- Cantilever of a transfer arm; a lifting head runs along it. 200 a year.
- Datum, mm: x from the hook's middle, y back from the machine's front, z up from the bench.
- Root: a 4 mm saddle plate with its front face at y = 550, and M4 countersunk screws, 16 long, at x = 76, z 498, 510 and 522.
- Guide rail: 490 long, on a face at x = 64, centred at z = 510. Twelve M3 screws every 40 from y = 72 to 512.
- M3 end buffers on that face at y = 43.6 and 540.4, z = 523.5.
- Opposite face, x = 84: M4 for a motor plate at y = 505 and 523, z = 518, and for an idler plate at y = 48, z = 500 and 520.
- Top, z = 530: a drag chain's M3 screws at x = 70 and 78, y = 323.
- Head and load: 20 N, carriage out to y = 78. Sag under 0.5 mm.

The rail wants a straight face and every neighbour wants threads, so a solid bar suits better than a tube. Stock 6061-T6 flat bar, 20 × 40 mm, already has both widths. It is sawn, milled square at the root, drilled and tapped. It runs from y = 28 to 550 and weighs 1.1 kg.

Standing on edge, it has 20 × 40³ / 12 = 106,700 mm⁴. The head at full reach bends it by 20 × 472³ / (3 × 69,000 × 106,700) = 0.10 mm, and the weight of bar and rail adds about 0.04 mm.

The root carries about 14 N m. Tipping about the bar's lower edge, the top screw takes roughly 300 N, so the end threads are 14 mm deep.

The buffers' holes reach in to x = 72, counting the tap's run-out. With the root screws at x = 76, 2 mm of metal stays between them. The thread depths of the rail and plate holes, 8 and 11 mm, also stay inside the 20 mm width.

The model, in CadQuery:

```python
"""Beam."""

import cadquery as cq

WALL = 588  # wet face of the bulkhead
ROWS = [270 + 69 * k for k in range(4)]
TRAY_PLACES = [(x, y) for y in (70, 138) for x in (-83, 83)]
BACK_OUT = 11
SPARE = 5
Y_ENDS = (TRAY_PLACES[0][1] - SPARE, ROWS[-1] + BACK_OUT + SPARE)
X_GUIDE = (940, 20, 17.5, 60, 6, 9.5, 8.5), (77.5, 44, 30, 4.6, 36, 32, 5, 6)
Y_GUIDE = (490, 15, 10, 40, 3.5, 6, 4.5), (58.8, 32, 16, 4, 25, 25, 3, 4)
BEAM_X, BEAM_Z, BEAM_W, BEAM_H, BEAM_Y0 = 74, 510, 20, 40, 28
BEAM_LEFT, BEAM_RIGHT = BEAM_X - BEAM_W / 2, BEAM_X + BEAM_W / 2
SADDLE_T = 4
SEAT_T = 4
SADDLE_Y = WALL - SEAT_T - X_GUIDE[1][2] - SADDLE_T
Y_BLOCK = 13
Y_MID = sum(Y_ENDS) / 2 + Y_BLOCK
Y_WHEELS = (48, 525)
Y_TOW = 44
BOTH = (-1, 1)


def rail_seats(guide):
    """Screw places along the rail, from its middle."""
    length, _, _, pitch, _, _, _ = guide[0]
    n = int((length - 20) / pitch) + 1
    return [pitch * (k - (n - 1) / 2) for k in range(n)]


# each side of the beam, facing out
LEFT = cq.Workplane("ZY", origin=(BEAM_LEFT, 0, 0))  # points are (z, y)
RIGHT = cq.Workplane("YZ", origin=(BEAM_RIGHT, 0, 0))  # points are (y, z)
TOP = cq.Workplane("XY", origin=(0, 0, BEAM_Z + BEAM_H / 2))  # points are (x, y)
END = cq.Workplane("ZX", origin=(0, SADDLE_Y, 0))  # points are (z, x)

Y_BUFFERS = [(BEAM_Z + 13.5, Y_MID + s * (Y_ENDS[1] - Y_ENDS[0] + Y_GUIDE[1][0] + 10) / 2) for s in BOTH]
Y_RAIL_SCREWS = [(BEAM_Z, Y_MID + y) for y in rail_seats(Y_GUIDE)]
BEAM_SCREWS = [(BEAM_Z + dz, BEAM_X + 2) for dz in (-12, 0, 12)]
MOTOR_PLATE_SCREWS = [(Y_WHEELS[1] - dy, BEAM_Z + 8) for dy in (20, 2)]
IDLER_PLATE_SCREWS = [(Y_WHEELS[0], BEAM_Z + s * 10) for s in BOTH]
Y_CHAIN_SCREWS = [(BEAM_X + s * 4, sum(Y_ENDS) / 2 + Y_TOW) for s in BOTH]

# thread diameter, core diameter, side, places, thread depth
BEAM_TAPS = [
    (3, 2.5, LEFT, Y_RAIL_SCREWS, 8),
    (3, 2.5, LEFT, Y_BUFFERS, 6),
    (3, 2.5, TOP, Y_CHAIN_SCREWS, 7),
    (4, 3.3, END, BEAM_SCREWS, 14),
    (4, 3.3, RIGHT, MOTOR_PLATE_SCREWS + IDLER_PLATE_SCREWS, 11),
]

beam = cq.Workplane("XY", origin=(BEAM_X, BEAM_Y0, BEAM_Z)).box(
    BEAM_W, SADDLE_Y - BEAM_Y0, BEAM_H, centered=(True, False, True)
)
for d, core, side, places, deep in BEAM_TAPS:
    beam = beam.copyWorkplane(side).pushPoints(places).circle(d / 2).cutBlind(-deep)
    beam = beam.copyWorkplane(side).pushPoints(places).circle(core / 2).cutBlind(-(deep + 2))

result = beam
```
